- One of a pair of brackets that carry a pump set on one side of a barn machine, and an electric cabinet on the other.
- Datum: the flat outer face of the side rail it stands out from. The rail is 76.2 mm high.
- On top: two M8 fixings, 54 and 204 mm from the datum.
- Underneath: a lamp on two M8 fixings at the same distances.
- Neither side can be reached with a spanner from within.
- Load: the pump set weighs 66.5 kg. Allow three times that for jolts, all on one arm, 129 mm out.
- Zinc bath after welding.
- 80 a year.

Pump and lamp both need a flat seat, one above and one below, which points to square tube. A 50.8 x 4.76 mm length is sawn square and welded by its end to the rail.

Strength is not the question. Three times 66.5 kg is 1,960 N, which at 129 mm makes 252 N m; the tube's 11,000 mm³ takes that at 23 MPa. S235 is plenty, and the section is chosen for its flat faces and its depth on the rail.

Since no spanner fits inside, the fixings are M8 rivet nuts. Their 11 mm holes are drilled through both walls in one pass, so the same arm takes the lamp below or does without it. It is 222 mm long, which leaves 18 mm beyond the outer hole's centre.

The outer end stays open. The root is closed by the rail, so 12.5 mm vents 20 mm from it let the zinc run in and out.

The model, in FreeCAD:

```python
"""Shelf arm. z runs outward from the rail's face and y is up; SHELF_HOLES and OUT_X, the rail's face, are measured from the machine's middle."""

import FreeCAD as App
import Part
from FreeCAD import Vector

T5 = 4.76
MID = 50.8
BIG = 76.2
RIVET_HOLE = {6: 9, 8: 11}
VENT_D, VENT_AT = 12.5, 20
PASSAGE = 800
OUT_X = PASSAGE / 2 + BIG
SHELF_L = 222
SHELF_HOLES = (530, 680)


def bore(shape, d, start, way, depth):
    return shape.cut(Part.makeCylinder(d / 2, depth, start, way))


def block(x0, x1, y0, y1, z0, z1, r):
    box = Part.makeBox(x1 - x0, y1 - y0, z1 - z0, Vector(x0, y0, z0))
    upright = [e for e in box.Edges if abs(e.tangentAt(e.FirstParameter).z) > 0.99]
    return box.makeFillet(r, upright)


def box_tube(w, h, wall, length):
    """Hollow section along z, from 0 to length; corner radius twice the wall."""
    outside = block(-w / 2, w / 2, -h / 2, h / 2, 0, length, 2 * wall)
    inside = block(wall - w / 2, w / 2 - wall, wall - h / 2, h / 2 - wall, 0, length, wall)
    return outside.cut(inside)


def vents(shape, width, way, *places):
    """Through both walls of a tube, next to each closed end, so that the zinc bath runs in and out (ISO 14713-2)"""
    for z in places:
        shape = bore(shape, VENT_D, Vector(0, 0, z) - way * (width / 2), way, width)
    return shape


X = Vector(1, 0, 0)
Y = Vector(0, 1, 0)

arm = box_tube(MID, MID, T5, SHELF_L)
for x in SHELF_HOLES:
    arm = bore(arm, RIVET_HOLE[8], Vector(0, -MID / 2, x - OUT_X), Y, MID)
arm = vents(arm, MID, X, VENT_AT)

result = arm
Part.show(result)
```
